- When a robot's base axis overruns, a dog on the turning part strikes this piece. It must absorb 1,200 J once, from either side, and then be replaced without dismantling the robot.
- Datum: the floor of a vertical socket in the base, 32 mm in bore and 44 mm deep.
- The dog's pad strikes between 86 and 108 mm above the floor.
- A keeper washer, screwed to the base, has its underside 42.2 mm above the floor and reaches to within 14 mm of the socket's axis.
- A ring turns overhead from 138 mm up. In one position a round notch, 28 mm in diameter about the socket's axis and 26 mm wide where it opens to the outside, stands above the socket, with its ceiling at 156 mm. The piece comes out through it.
- Coolant mist; 600 a year.

Absorbing 1,200 J in one blow calls for steel that bends a long way without breaking. I take 42CrMo4, turned, quenched and tempered to 33 HRC, then blackened. It yields at about 900 MPa.

The post is 24 mm in diameter, so its full plastic moment is 24³ / 6 × 900 = 2,070 N m. It takes up the energy in 1,200 / 2,070 = 0.58 rad, or 33°. The pad's middle strikes 55 mm above the foot, with about 38 kN.

The foot is 31.8 mm in diameter and more than twice as strong, so it stays straight and still slides out of the socket. It is 42 mm long, just under the keeper, which holds it by its shoulder. A 2.5 mm fillet eases the step where the bending is greatest.

Overall length is 108 mm. Lifted clear of the 44 mm socket, the pin still fits under the notch's ceiling at 156 mm. Once bent, it leans sideways and would catch the ring, so it is turned in the socket until it leans outward, and only then lifted out. The keeper comes off before the turn, as its screw stands on the outer side, where the leaning post would cover it.

The model, in build123d:

```python
"""Stop pin."""

import math
from collections import namedtuple
from build123d import *

Turned = namedtuple("Turned", "outside inside")  # both (radius, z), z rising
PIN_D = 24
PIN_TOP = 250
PIN_FOOT_D = 32
PIN_FOOT = 42
PIN_FILLET = 2.5
PIN_PLAY = 0.1
SOCKET_FLOOR = 142


def outline(points, plane=Plane.XY):
    """A face through points (u, v); a third number rounds that corner, or chamfers it if it is negative."""
    corners, spans = [Vector(*p[:2]) for p in points], []
    for k, (p, corner) in enumerate(zip(points, corners)):
        if len(p) == 2:
            spans.append([corner])
            continue
        a, b = ((other - corner).normalized() for other in (corners[k - 1], corners[(k + 1) % len(corners)]))
        if p[2] < 0:
            spans.append([corner - a * p[2], corner - b * p[2]])
            continue
        half = math.acos(a.dot(b)) / 2
        leg, rise = p[2] / math.tan(half), p[2] / math.sin(half) - p[2]
        spans.append([corner + a * leg, corner + (a + b).normalized() * rise, corner + b * leg])
    edges = []
    for span, following in zip(spans, spans[1:] + spans[:1]):
        edges += [(Edge.make_three_point_arc if len(span) == 3 else Edge.make_line)(*span)] if len(span) > 1 else []
        edges += [Edge.make_line(span[-1], following[0])] if (span[-1] - following[0]).length > 1e-6 else []
    return plane * Face(Wire(edges))


def half_section(points, axis="Z", origin=(0, 0, 0)):
    """The face (radius, height) that is revolved about an axis."""
    return outline(points, {"X": Plane.ZX, "Y": Plane.ZY, "Z": Plane.XZ}[axis]).translate(origin)


def lathe_section(piece):
    return half_section(piece.outside + piece.inside[::-1])


PIN_LONG = PIN_TOP - SOCKET_FLOOR
STOP_PIN = Turned([(PIN_FOOT_D / 2 - PIN_PLAY, 0, -1), (PIN_FOOT_D / 2 - PIN_PLAY, PIN_FOOT, -0.3), (PIN_D / 2, PIN_FOOT, PIN_FILLET), (PIN_D / 2, PIN_LONG, -1)], [(0, 0), (0, PIN_LONG)])

with BuildPart() as p:
    revolve(lathe_section(STOP_PIN), Axis.Z)

result = p.part
```
